The cleaning roller of a window robot is an aluminium tube, 16 mm outside and 14 mm inside, with a cloth sleeve. Design the end piece that takes the drive. The user pulls the roller off its drive lengthwise for washing and plugs it in again by feel.

Datum is the tube's end, on its axis. The driving gear's hub faces it 4.5 mm away. The hub is 7 mm across and has a 3.9 mm square socket, 8.7 mm deep, with a cone at its mouth. Before it stands a fixed wall, from 2.4 to 4.2 mm, with a round notch of 7.8 mm that is open toward the glass. The piece must not rub on wall or hub. It also has to stay in the tube for the roller's life.

Torque is 0.12 N m at most, at 200 rpm, wet with water or glass cleaner. 60,000 a year.

Torque has to pass from a tube to a small square, again and again plugged in by hand, so I want a tough plastic: PA6, injection moulded.

A 13.75 mm spigot goes 7 mm into the tube and is glued there. It is hollow, so its wall stays near that of the rest. A flange, 16 mm across and 1.5 mm thick, closes the tube's end and ends 0.9 mm before the fixed wall.

A 6.4 mm neck passes the 7.8 mm notch with 0.7 mm to spare. It ends 0.3 mm before the gear's hub. From there the 3.7 mm square reaches 4.5 mm on, with 0.2 mm play in the socket and a chamfered tip that finds the cone.

The square is solid, since the core stops 1.4 mm before it. At 0.12 N m its torsion is about 120 / (0.208 x 3.6³) = 12 MPa.

The part in CadQuery (millimetres):

```python
"""Drive cap."""

import math
import cadquery as cq

FINE_DRAFT = 0.6  # ribs and bosses
ROLLER_L = 160
TUBE_D = 16
TUBE_WALL = 1
END_T = 1.5
STUB_IN = 4.5
DRIVE_SQUARE = 3.7
GEARBOX_Y = 83
GEAR_HUB_D = 7


def slope(angle):
    return math.tan(math.radians(angle))


def turned(*profile):
    """A solid of revolution about z from (radius, z) corners."""
    return cq.Workplane("XZ").polyline(profile).close().revolve(360, (0, 0), (0, 1))


def post(d, root, tip, angle=FINE_DRAFT):
    """A drafted boss or core, d across at its tip."""
    return turned((0, root), (d / 2 + abs(tip - root) * slope(angle), root), (d / 2, tip), (0, tip))


TUBE_L = ROLLER_L - 2 * END_T


def roller_cap():
    """The plug that both ends share; z = 0 is the tube's end."""
    inside = TUBE_D - 2 * TUBE_WALL
    plug = cq.Workplane("XY").circle((inside - 0.25) / 2).extrude(-7).faces("<Z").edges().chamfer(0.5)
    return (
        cq.Workplane("XY")
        .circle(TUBE_D / 2)
        .extrude(END_T)
        .union(plug)
        .cut(post(inside - 3, -7, 0))
    )


shoulder = GEARBOX_Y - TUBE_L / 2 - 0.3
hub = cq.Workplane("XY", origin=(0, 0, END_T)).circle((GEAR_HUB_D - 0.6) / 2).extrude(shoulder - END_T)
stub = (
    cq.Workplane("XY", origin=(0, 0, shoulder))
    .placeSketch(cq.Sketch().rect(DRIVE_SQUARE, DRIVE_SQUARE).vertices().fillet(0.4))
    .extrude(STUB_IN, taper=FINE_DRAFT)
    .faces(">Z")
    .edges()
    .chamfer(0.3)
)

result = roller_cap().union(hub).union(stub).cut(post(3, 0, shoulder - 1.4))
```
